- Closes the open end of a rail's bed tube and gives the rail's end plate something to screw into.
- Tube: 120 wide, 180 high, 8 wall, so 104 × 164 inside, with inner corners of radius 8. The part ends flush with the tube.
- End plate: 12 thick, held by two M10 × 25 screws on the tube's vertical centreline, 45 above and 45 below its middle.
- Load: when the carriage runs into its buffer, the end plate pulls 18 kN on the upper screw and 6 kN on the lower.
- Indoors, in welding dust.
- 240 a year.

The screws reach 25 − 12 = 13 mm past the end plate, and the 8 mm tube wall offers no thread in that direction. A flat plate inside the tube does.

- **Thickness 15:** all 13 mm of screw engage, with 2 mm to spare. At 18 kN the thread sees about 60 MPa in shear, which mild steel S235 bears easily.
- **Outline 101 × 161, corners R9:** a rolled tube can be some 2 mm tighter inside than its nominal 104 × 164, and a plug of that full size would then jam. This one leaves 1.5 all round, and 2.5 at the corners, where its R9 faces the tube's R8. The edge is welded all round in that gap, at least 3 deep, and the seam is ground flush so that the end plate lies flat: 24 kN over some 510 mm of seam is about 16 MPa, a light load.
- **Two M10 threads**, 45 either side of the middle.

The plug is laser-cut, because a flat outline needs no other shaping. The threads are drilled and tapped, and masked when the welded bed is painted.

CAD program (CadQuery, mm):

```python
"""Tube plug. x runs along the tube, with the plug's outer face at x = 0; z is the height above the floor, so the tube's middle lies at z = 120."""

import cadquery as cq

TUBE_W, TUBE_H, TUBE_WALL, TUBE_Z = 120, 180, 8, 30
PLUG_T, PLUG_GAP = 15, 1.5  # the gap runs all round: a rolled tube can be 2 tighter inside, and the weld lies in it
END_SCREWS = [(0, 75), (0, 165)]

plug = (
    cq.Workplane("YZ")
    .center(0, TUBE_Z + TUBE_H / 2)
    .rect(TUBE_W - 2 * (TUBE_WALL + PLUG_GAP), TUBE_H - 2 * (TUBE_WALL + PLUG_GAP))
    .extrude(-PLUG_T)
    .edges("|X")
    .fillet(TUBE_WALL + 1)
)
holes = cq.Workplane("YZ").pushPoints(END_SCREWS).circle(10 / 2).extrude(-PLUG_T)

result = plug.cut(holes)
```
